Two large angular contact bearings in a reducer are preloaded by clamping their inner rings toward each other. One ring between a clamping shoulder and an inner ring sets how far they close.

- The shoulder is 214 mm across; the bearing's bore is 200 mm, with a 1 mm corner chamfer.
- Both sit on a 200 mm journal, whose corner at the shoulder is left slightly full by the grinding wheel.
- The gap is gauged on each unit and is about 2 mm. The preload depends on it to hundredths.
- Axial load is 80 kN at most. It turns with the bearing's ring and runs in grease.
- One is needed per reducer, 3,000 a year.

Since every unit gauges a different gap, this has to be a ring that can be ground to thickness last, with flat and parallel faces. It is parted off C45 tube, because a blank from plate would throw away the whole 201 mm middle. Then it is hardened and ground to size, nominally 2 mm.

The outside is 214 mm, flush with the shoulder, so the full face of the shoulder backs it. The bore is 201 mm, which leaves 0.5 mm all round for the full corner at the foot of the journal, but only while the ring is centred. Nothing centres it: pushed to one side it touches the journal, and a sharp edge would then ride on that corner; a ring that does so sits crooked and spoils the preload. So both edges of the bore have a chamfer that measures 0.5 mm after grinding, which keeps those 0.5 mm free even where the ring touches the journal, whichever way up it is fitted. It is turned before hardening, deeper by what grinding will take off each face. The faces start at 202 mm, where the bearing's own chamfer ends, so the chamfer takes nothing from the area that bears on the bearing. Between the bearing's chamfer and the outer edge about 3,900 mm² bears, so 80 kN presses with about 20 MPa.

The part in OpenSCAD (millimetres):

```openscad
// Preload spacer.

$fn = 360;

MAIN_BORE = 200;
SPACER_T = 2;  // ground to the gauged stand-off of the fitted bearings, plus the preload
SPACER_BORE = MAIN_BORE + 1;  // clears the corner that the grinding wheel leaves, while the ring is centred
EDGE = 0.5;  // on both edges of the bore, after grinding: clears that corner when the ring lies against the journal
HOLD_D = 214;
outer = HOLD_D;
bore = SPACER_BORE;
thickness = SPACER_T;

module ring() {
    rotate_extrude()
        polygon([
            [bore / 2 + EDGE, 0],
            [outer / 2, 0],
            [outer / 2, thickness],
            [bore / 2 + EDGE, thickness],
            [bore / 2, thickness - EDGE],
            [bore / 2, EDGE]
        ]);
}

ring();
```
